The ram passes an air cylinder's push, 1,319 N at most, to a hardened plunger below it, but must neither pull the plunger nor steer it sideways. It screws onto the cylinder's M16 x 1.5 stud, 18 mm long, up to a 20 mm shoulder; measured down from that shoulder, the plunger's flat end, 11 mm across, is at 30 mm, followed by a clip and a washer up to 24 mm wide and a coil spring 22 mm wide, which fingers should not reach, and a plate at 71 mm, carrying a flange 12 mm thick with a 42 mm bore, that the ram approaches by 9 mm during the stroke. It runs through 42 mm bores without touching, is tightened by spanner, and 500 are made a year.

Push without pull or steering means plain contact: a flat floor that rests on the plunger's end. The load on it is 1,319 N over 94 mm², or 14 MPa, so 6061 is enough. I turn it from bar.

The outside is 40 mm, 1 mm clear of the bores all round. The floor lies 30 mm below the shoulder, at the end of a recess 27 mm wide that clears the washer by 1.5 mm and lets the plunger find its own centre. The skirt goes on down to 60 mm and covers the clip, the washer and most of the spring. The flange on the plate surrounds the rest: its top is at 59 mm, so the skirt reaches 1 mm into it and leaves only the 1 mm gap all round, too narrow for a finger. The stroke leaves 62 mm, so 2 mm remain for a tighter setting.

The thread is 21 mm deep for the 18 mm stud, so the shoulder seats first. Between the end of the drilled hole and the recess stand 6 mm of metal. Two flats at the top, 36 mm across and 12 high, take the spanner.

The part in CadQuery (millimetres):

```python
"""Ram. The floor of its recess bears on the plunger's end: it can push the plunger down, but neither pulls nor steers it.
z = 0 is the skirt's lower end and z points up; the cylinder's shoulder seats at z = RAM_L."""

import cadquery as cq

ROD_THREAD = (16, 1.5)
RAM_FLATS = (36, 12)
RAM_D = 40
RAM_L = 60
RAM_TAP = 21
RECESS_D = 27
RECESS_L = 30

across, length = RAM_FLATS

ram = (
    cq.Workplane("XY")
    .circle(RAM_D / 2)
    .extrude(RAM_L)
    .edges("%CIRCLE")
    .chamfer(0.5)
    .faces("<Z")
    .workplane()
    .hole(RECESS_D, RECESS_L)
    .faces(">Z")
    .workplane()
    .hole(ROD_THREAD[0], RAM_TAP)
    .faces(">Z")
    .workplane()
    .hole(ROD_THREAD[0] - ROD_THREAD[1], RAM_TAP + 3)
    .faces(">Z")
    .workplane()
    .pushPoints([(0, -across), (0, across)])
    .rect(2 * across, across)
    .cutBlind(-length)
)

result = ram
```
